- In a solar cell scriber, this piece joins two rail carriages and a ball nut to the saddle under the table. Heights count from the carriages' tops.
- Carriages: on one rail, each 42.1 mm long and 32 mm wide, M3 threads 20 mm along by 25 mm across. Their place along the rail is free.
- Ball nut: body 24 mm diameter, 30 mm long, axis at 17 mm, flange screws M4 on a 32 mm circle. The 12 mm screw runs on through.
- The opposite end, 110 mm from the nut's flange, meets a rubber buffer.
- Channel: walls 50 mm apart inside, 60 mm outside, tops at 25 mm. A fixed cover, 60 mm wide, fills 35 to 38 mm.
- Saddle: seats at 41 mm, screws M4, 66 mm along by 73 mm across; a 63.9 mm tongue drops between the seats.
- Thrust 181 N, peak 565 N; 100 N sideways by hand at 102 mm.
- 120 a year.

The cover stays still while the table moves, so the load has to pass round it. The slider therefore has a body inside the channel and two wings that cross the wall tops with 1 mm to spare, then rise beside the cover with 2 mm of gap.

- It is milled from one block of 6061 and anodised, so that the nut's bore is true to the carriage seat.
- A rib 3 mm deep lies against the carriages' sides and lines them up.
- The nut sits in a 24 mm H7 bore, 31 mm deep; beyond it a 14 mm bore clears the screw.
- The carriages sit off centre, towards the buffer. Their nearest screw holes then start 1 mm past the end of the nut's bore, instead of cutting into it.
- The risers stand 64 mm apart, which guides the saddle's tongue with 0.1 mm of play.
- The sideways push puts 100 N x 61 / 73 = 84 N on each riser, down on one and up on the other, and 50 N sideways on each, 11.5 mm above the wing's middle. The 7 mm wings see (84 x 12.5 + 50 x 11.5) / (110 x 7² / 6) = 1.8 MPa.

The part in CadQuery (millimetres):

```python
"""Y slider. The carriages' tops lie at z = 26, and the nut's flange at the -x end."""

import math
import cadquery as cq

CLEAR = {3: 3.4, 4: 4.5, 5: 5.5, 6: 6.6, 8: 9}
COUNTERBORE = {3: 6, 4: 8, 5: 10, 6: 11, 8: 15}
PITCH = {3: 0.5, 4: 0.7, 5: 0.8, 6: 1, 8: 1.25, 10: 1.5, 16: 2}
TAP_DRILL = {3: 2.5, 4: 3.3, 5: 4.2, 6: 5, 8: 6.8}
THREAD_DEPTH, RUN_OUT = {3: 7.5, 4: 10.5, 5: 10}, 3  # of blind threads; their holes go on for three pitches
LEAD_IN = 0.5  # chamfer at the mouth of a seat
STAGE_W = 60
STAGE_WALL = 5
RAIL_Z = 10
CARRIAGE_W = 32
CARRIAGE_H = 16
CARRIAGE_HOLES = (20, 25)
CARRIAGES = (-10, 33)
SCREW_D = 12
SCREW_Z = 43
NUT_D = 24
NUT_L = 30
NUT_PCD = 32
NUT_ROOM = NUT_L + 1
SCREW_WAY = SCREW_D + 2
SLIDER_L, SLIDER_Z, SLIDER_TOP, WING_Z = 110, RAIL_Z + CARRIAGE_H, 59, 52
RISER_IN, RISER_OUT, RISER_TOP, RISER_HOLES = 32, 41, 67, (66, 73)
CARRIAGE_SEAT = SLIDER_Z + 21.5
CARRIAGE_LEDGE = (8, 3)


def square_on(circle):
    """The sides of four holes at 45 degrees on a bolt circle."""
    return (circle * math.cos(math.radians(45)),) * 2


def blind_threads(body, plane, size, d):
    """Four blind threads in a rectangular pattern, sunk into the face at the plane."""
    return (
        body.copyWorkplane(plane)
        .rarray(*size, 2, 2)
        .cboreHole(TAP_DRILL[d], d, THREAD_DEPTH[d], THREAD_DEPTH[d] + RUN_OUT * PITCH[d])
    )


side = STAGE_W / 2 - STAGE_WALL - 1
ledge = CARRIAGE_W / 2  # the rail's carriages lie against it
ledge_z = SLIDER_Z - CARRIAGE_LEDGE[1]

part = (
    cq.Workplane("YZ")
    .polyline([
        (-side, SLIDER_Z),
        (ledge, SLIDER_Z),
        (ledge, ledge_z),
        (ledge + CARRIAGE_LEDGE[0], ledge_z),
        (side, WING_Z),
        (RISER_OUT, WING_Z),
        (RISER_OUT, RISER_TOP),
        (RISER_IN, RISER_TOP),
        (RISER_IN, SLIDER_TOP),
        (-RISER_IN, SLIDER_TOP),
        (-RISER_IN, RISER_TOP),
        (-RISER_OUT, RISER_TOP),
        (-RISER_OUT, WING_Z),
        (-side, WING_Z),
    ])
    .close()
    .extrude(SLIDER_L / 2, both=True)
)

nut_face = cq.Workplane("ZY", origin=(-SLIDER_L / 2, 0, SCREW_Z))
part = part.copyWorkplane(nut_face).pushPoints([(0, 0)]).cboreHole(SCREW_WAY, NUT_D, NUT_ROOM)
part = part.faces("<X").edges("%CIRCLE").chamfer(LEAD_IN)
part = blind_threads(part, nut_face, square_on(NUT_PCD), 4)

for x in CARRIAGES:
    part = (
        part.copyWorkplane(cq.Workplane("XY", origin=(x, 0, SLIDER_TOP)))
        .rarray(*CARRIAGE_HOLES, 2, 2)
        .cboreHole(CLEAR[3], COUNTERBORE[3], SLIDER_TOP - CARRIAGE_SEAT)
    )

part = blind_threads(part, cq.Workplane("XY", origin=(0, 0, RISER_TOP)), RISER_HOLES, 4)

result = part
```
